- The piston of a lifting ram that raises a stacker's fork carriage. Oil acts from below only; above it is air.
- Barrel bore: 44.455 mm, honed. Stroke 920 mm, about 53 mm/s.
- Plunger above: 38.1 mm, hard-chromed, with an M12 thread in its lower end. An M12 x 35 cap screw (head 18 mm) and a copper washer of 12 x 18 x 1.5 mm hold it.
- Seal: polyurethane U-cup for a groove floor of 36.45 mm, 6 mm high.
- Pressure: up to 200 bar. At full stroke the piston stops against a gland face, 39.2 to 43.4 mm across.
- At least 80 mm of guided length is wanted against side load.
- 80 a year.

Cast iron slides well on honed steel, so the piston guides itself without separate bearing rings. It is turned from cast bar to 44.2 mm, a quarter of a millimetre under the bore, and is 86 mm long.

The seal groove lies near the lower end, from 8 to 14.5 mm. Oil reaches it at once. The short land below it and the long one above guide together, over 84.5 mm between the end chamfers, which meets the 80 wanted; the upper land runs in the film that the seal leaves.

The plunger drops 6 mm into a recess in the top, which centres it. The screw comes from below through a 22 mm bore and clamps a web 14 mm thick. Its copper washer keeps oil from creeping up the thread. Pressure fills that bore, but with 11 mm of wall the hoop stress is only about 33 MPa.

At full stroke the relief pressure presses the piston's rim against the gland with 31 kN. The rim has about 260 mm² of contact, so it sees 120 MPa, in compression, where cast iron is strong.

The model, in CadQuery:

```python
"""Free lift piston."""

import cadquery as cq

CLEAR = {3: 3.4, 4: 4.5, 5: 5.5, 6: 6.6, 8: 9, 10: 11, 12: 13.5, 16: 17.5}
TUBE_D = 53.975
TUBE_WALL = 4.76
PLUNGER_D = 38.1
PISTON_H = 86
PISTON_SEAT = 80

TUBE_BORE = TUBE_D - 2 * TUBE_WALL
GUIDE_D = PLUNGER_D + 0.1
PISTON_D = 44.2
PISTON_GRIP = 14
SEAL_Z = 8
SEAL_FLOOR = TUBE_BORE - 8

# Turned body with the plunger's seat and the screw's clearance hole
piston = (
    cq.Workplane("XY")
    .circle(PISTON_D / 2)
    .extrude(PISTON_H)
    .faces("<Z")
    .chamfer(1)
    .faces(">Z")
    .chamfer(0.5)
    .faces(">Z")
    .workplane()
    .cboreHole(CLEAR[12], GUIDE_D, PISTON_H - PISTON_SEAT)
    .faces(">Z")
    .edges(cq.selectors.RadiusNthSelector(0))
    .chamfer(0.3)
)

# Bore from below, up to the grip
bore = cq.Workplane("XY").circle(22 / 2).extrude(PISTON_SEAT - PISTON_GRIP)

# Seal groove
groove = (
    cq.Workplane("XY")
    .workplane(offset=SEAL_Z)
    .circle(PISTON_D / 2 + 1)
    .circle(SEAL_FLOOR / 2)
    .extrude(6.5)
)

result = piston.cut(bore).cut(groove)
```
